Inside the drive wheel of a 650 kg pallet truck, a hub turns on two thin-section bearings, 100 x 125 x 13, with internal clearance of 0.030 to 0.058 mm. Their outer faces lie flush with the hub's ends, 70 mm apart. Around it goes a tyre on a steel rim, bore 150 H7 and 70 wide, which must come off for replacement; one end takes a drive flange with six M6 screws on a 137 circle. Six M5 screws through the same flange hold the tyre's rim. The wheel carries 3.3 kN, always on a turning outer ring. Yearly need: 60.

Since the load travels round the outer rings, they would creep in a loose seat. I press them in by 0.024 mm, which takes about 0.018 of the bearings' clearance. The whole of N6 would allow a press of 0.045, which takes 0.034 and leaves the tightest pair none. So the seats are held to 124.965 to 124.980: with rings of 124.982 to 125 the press is 0.002 to 0.035, which takes 0.026 at most and leaves some even in the tightest pair. Such seats must be round and in line, so the hub is turned from C45 tube and both seats are bored and then ground.

The seats are 13 deep. Between them a land of 119 bore and 44 width gives each ring a 3 mm shoulder.

A pressed-on rim would squeeze these seats shut, so the outside is 149.92 and the rim slides on. That also lets the tyre be changed without a press. The six M6 threads, 16 deep, sit in the 12.5 mm wall with 3 mm of steel left beside the seat. Chamfers of 0.5 at the seats and 1 outside lead bearings and rim in.

The part in CadQuery (millimetres):

```python
"""Wheel hub."""

import math
import cadquery as cq

TYRE_WIDE = 70
HUB_D = 150
HUB_PCD = 137
TYRE_HALF = TYRE_WIDE / 2
WHEEL_BEARING = (100, 125, 13)
PITCH = {3: 0.5, 4: 0.7, 5: 0.8, 6: 1, 8: 1.25}
LEAD_IN = 0.5
SLIP = 0.04


def tapped(size, deep):
    """Blind threads, with the tap drill three pitches deeper."""
    core, end = (size - PITCH[size]) / 2, deep + 3 * PITCH[size]
    tip = end + core / math.tan(math.radians(59))
    return (
        cq.Workplane("XZ")
        .polyline([(0, 0), (size / 2, 0), (size / 2, deep), (core, deep), (core, end), (0, tip)])
        .close()
        .revolve(360, (0, 0), (0, 1))
        .val()
    )


HUB_BORE = WHEEL_BEARING[1] - 0.024  # held to 124.965 to 124.980, within N6; as drawn it takes 0.018 of the bearings' 0.030 to 0.058 of clearance

# Only the bearings' turning rings are pressed; the tyre's rim slides on, so nothing closes the seats.
land = WHEEL_BEARING[1] / 2 - 3
seat_r = HUB_D / 2 - SLIP

hub = (
    cq.Workplane("XY")
    .cylinder(TYRE_WIDE, seat_r)
    .edges("%CIRCLE")
    .chamfer(1)
    .faces(">Z")
    .workplane(origin=(0, 0, 0))
    .cboreHole(2 * land, HUB_BORE, WHEEL_BEARING[2])
    .faces("<Z")
    .workplane(origin=(0, 0, 0))
    .hole(HUB_BORE, WHEEL_BEARING[2])
    .faces(">Z or <Z")
    .edges(cq.selectors.RadiusNthSelector(0))
    .chamfer(LEAD_IN)
)

thread = tapped(6, 16)
threads = (
    cq.Workplane("XY", origin=(0, 0, -TYRE_HALF))
    .polarArray(HUB_PCD / 2, 0, 360, 6)
    .eachpoint(lambda loc: thread.moved(loc), True)
)

result = hub.cut(threads)
```
